- Needed: 300 a year of the top rear cross-member for an enclosed bench machine. It joins two posts and carries the back of the roof, the top of the back pane and two cameras. Nothing runs along it.
- Datum: midway between the posts, on their centre line, at their tops; y back, z up, mm.
- Posts: 50.8 square, centres at x ±790.6, each with M8 threads 13 either side of centre.
- Roof: rests at z 76.2, M5 screws at x ±200 and ±600, y 10.9.
- Back pane: lies against the posts and this part at y 25.4, M4 at x 0 and ±400, z 38.1.
- Cameras: on the front face at y −25.4, x ±380, z 38.1, each with two M3 screws 46 apart.
- Load: half of a roof of about 17.5 kg, 86 N.
- Surfaces are wiped with 70% ethanol.

With 86 N to carry, stiffness comes easily. The part is a 6061-T6 box tube, 50.8 x 76.2 mm, sawn to 1,632 mm so that its ends are flush with the posts' outer sides. With the whole load at mid-span it sags 86 x 1,581³ / (48 x 69,000 x 1,060,000) = 0.10 mm.

The outside follows the neighbours: 50.8 mm puts the back face in line with the posts for the pane, and 76.2 mm sets the roof's height. The wall was free. At 6.35 mm it holds eight turns of an M5 thread, so roof, pane and cameras screw straight into it without inserts.

The post screws clamp the lower wall only. Their heads pass through 14 mm holes in the top wall, so tightening them cannot squash the tube. No face needs milling; the tube is drilled, tapped and powder coated.

CAD program (build123d, mm):

```python
"""Rear beam, drawn in the machine's coordinates: the brief's datum is at (0, 363.6, 850)."""

import math
from typing import NamedTuple
from build123d import *

UP = (0, 0, 1)
RIGHT = (1, 0, 0)
FRONT = (0, -1, 0)
BACK = (0, 1, 0)
PITCH = {3: 0.5, 4: 0.7, 5: 0.8, 6: 1, 8: 1.25}
CLEARANCE = {3: 3.4, 4: 4.5, 5: 5.5, 6: 6.6, 8: 9}
CAP, BUTTON, SUNK, SET = "ISO4762", "ISO7380", "ISO10642", "ISO4026"
HEADS = {CAP: {3: 5.5, 4: 7, 5: 8.5, 6: 10, 8: 13}, BUTTON: {3: 5.7, 4: 7.6, 5: 9.5, 6: 10.5}, SUNK: {3: 6.72, 4: 8.96, 5: 11.2, 6: 13.44, 8: 17.92}}


class Screws(NamedTuple):
    """A hole series: like screws, and the seats of their heads."""
    kind: str
    d: int
    length: float
    seats: list

    def on(self, *places):
        return self._replace(seats=[place * seat for place in places for seat in self.seats])


def pair(half, about=0):
    return (about - half, about + half)


def row(pitch, count, about=0):
    return tuple(about + pitch * (k - (count - 1) / 2) for k in range(count))


def facing(way, at, x_dir=None):
    return Location(Plane(at, x_dir or (BACK if way[0] else RIGHT), way))


def seats(way, *xyz):
    xs, ys, zs = (v if isinstance(v, tuple) else (v,) for v in xyz)
    return [facing(way, (x, y, z)) for x in xs for y in ys for z in zs]


HERE = Location()
PLATE = 12.7
PANE = 5
BAR, TUBE_WALL = 50.8, 6.35
RAIL_WALL = 7.938
PANE_WASHER = 1
BASE_Z = 25
BASE_H = 88.9
DECK_LOW = BASE_Z + BASE_H
DECK_Z = DECK_LOW + PLATE
DECK_X = 816
DECK_BACK = 389
POST_X, FRONT_POST_Y, REAR_POST_Y = DECK_X - BAR / 2, -296.5, DECK_BACK - BAR / 2
BEAM_Z = 850
BEAM_H = 76.2
POST_H = BEAM_Z - DECK_Z
X_BEAM_H = 88.9
X_BEAM_TOP = 600
FRONT_POSTS, REAR_POSTS = ([Pos(x, y, DECK_Z) for x in pair(POST_X)] for y in (FRONT_POST_Y, REAR_POST_Y))
SHORT_POST_H = X_BEAM_TOP - X_BEAM_H - DECK_Z
FRONT_BEAM_BOLTS, REAR_BEAM_BOLTS, X_BEAM_BOLTS = (Screws(CAP, 8, 20, seats(UP, pair(13), y, z)) for y, z in ((-14, POST_H + RAIL_WALL), (0, POST_H + TUBE_WALL), (0, SHORT_POST_H + RAIL_WALL)))
BACK_LOW_SCREWS, BACK_TOP_SCREWS = (Screws(BUTTON, 4, 12, seats(BACK, row(400, 3), DECK_BACK + PANE + PANE_WASHER, z)) for z in (DECK_Z - PLATE / 2, BEAM_Z + BEAM_H / 2))
CAMERA_SCREWS = Screws(CAP, 3, 35, seats(UP, pair(23), 0, 30))
CAMERAS = seats(FRONT, pair(380), REAR_POST_Y - BAR / 2, BEAM_Z + BEAM_H / 2)
ROOF_AT = Pos(0, 20, BEAM_Z + BEAM_H)
ROOF = (795, 345)
WALL_T = 2.28
LONG_SIDES, SHORT_SIDES = ([Rot(0, 0, turn + a) * Pos(0, -half, 0) for a in (0, 180)] for turn, half in ((0, ROOF[1]), (90, ROOF[0])))
ROOF_SCREWS = Screws(BUTTON, 5, 10, seats(UP, row(400, 4), -9.5, WALL_T))


def block(x, y, z, mode=Mode.ADD):
    with Locations((min(x), min(y), min(z))):
        Box(*(abs(b - a) for a, b in (x, y, z)), align=Align.MIN, mode=mode)


def rod(d, span, places=(HERE,), mode=Mode.ADD):
    with Locations(*[place * Pos(0, 0, sum(span) / 2) for place in places]):
        Cylinder(d / 2, abs(span[1] - span[0]), mode=mode)


def bore(d, span, places=(HERE,)):
    rod(d, span, places, Mode.SUBTRACT)


def clear(*series, counterbore=0, play=0):
    for s in series:
        bore(CLEARANCE[s.d] + play, (-s.length, 1), s.seats)
        if counterbore:
            bore(math.ceil(HEADS[s.kind][s.d] + 0.5), (0, counterbore), s.seats)
        if s.kind == SUNK:
            r = HEADS[SUNK][s.d] / 2 + 0.5
            with Locations(*[seat * Pos(0, 0, 0.5) for seat in s.seats]):
                Cone(1, r, r - 1, align=(Align.CENTER, Align.CENTER, Align.MAX), mode=Mode.SUBTRACT)


def tap(*series):
    for s in series:
        bore(s.d, (-s.length - 3.5 * PITCH[s.d], 10 * (s.kind == SET)), s.seats)


def tube_along_x(length, y, width, z, wall=TUBE_WALL):
    block(pair(length / 2), pair(width / 2, y), z)
    block(pair(length / 2), pair(width / 2 - wall, y), (z[0] + wall, z[1] - wall), Mode.SUBTRACT)


with BuildPart() as beam:
    tube_along_x(2 * DECK_X, REAR_POST_Y, BAR, (BEAM_Z, BEAM_Z + BEAM_H))
    clear(REAR_BEAM_BOLTS.on(*REAR_POSTS), counterbore=BEAM_H)
    tap(BACK_TOP_SCREWS, CAMERA_SCREWS.on(*CAMERAS), ROOF_SCREWS.on(ROOF_AT * LONG_SIDES[1]))

result = beam.part
```
